Each side wall of a small machine housing has an opening, 115 mm wide and 145 mm high with 12 mm corners, through which a fitter sets air throttles and unplugs cables. This cover closes it during work, keeps fingers and dust out, and should let the fitter see the settings without taking it off. Four M4 threads in the wall stand 85 mm apart across and 159 mm apart in height, centred on the opening. On the outside there is room for 138 × 181 mm. It carries no load but a hand's push. With one on each side, 120 a year are needed.

Seeing the throttles with the cover on calls for a clear sheet, and a knock from a tool calls for a tough one, so I choose 3 mm polycarbonate.

The cover is 129 × 173 mm. That gives 7 mm of overlap at the sides and 14 mm above and below. The wider margins are for the screws: each row sits midway, 7 mm from the opening's edge and 7 mm from the cover's own. The 4.5 mm holes leave some play for M4.

It lies flat on the wall's outside and needs no rebate or seal. Outline, 5 mm corners and holes are milled from sheet in one clamping. Since everything is symmetrical about the middle, the same piece fits left and right, either way up.

CAD program (CadQuery, mm):

```python
"""Hatch. x runs back from the side wall's front edge and y up from its foot, so the middle of opening and cover lies at (87.5, 132.5); z = 0 is halfway through the sheet."""

import cadquery as cq

HATCH_X, HATCH_Y, HATCH_LAP, HATCH_T = (30, 145), (60, 205), 7, 3  # the opening's span in each side wall, then the cover's lap and thickness
HATCH_SCREWS = [(x, y) for x in (45, 130) for y in (HATCH_Y[0] - HATCH_LAP, HATCH_Y[1] + HATCH_LAP)]
CLEAR = {3: 3.4, 4: 4.5, 5: 5.5, 6: 6.6, 8: 9}

hatch = (
    cq.Workplane("XY")
    .box(
        HATCH_X[1] - HATCH_X[0] + 2 * HATCH_LAP,
        HATCH_Y[1] - HATCH_Y[0] + 4 * HATCH_LAP,
        HATCH_T,
    )
    .edges("|Z")
    .fillet(5)
    .translate((sum(HATCH_X) / 2, sum(HATCH_Y) / 2, 0))
)
screws = cq.Workplane("XY").pushPoints(HATCH_SCREWS).circle(CLEAR[4] / 2).extrude(HATCH_T, both=True)

result = hatch.cut(screws)
```
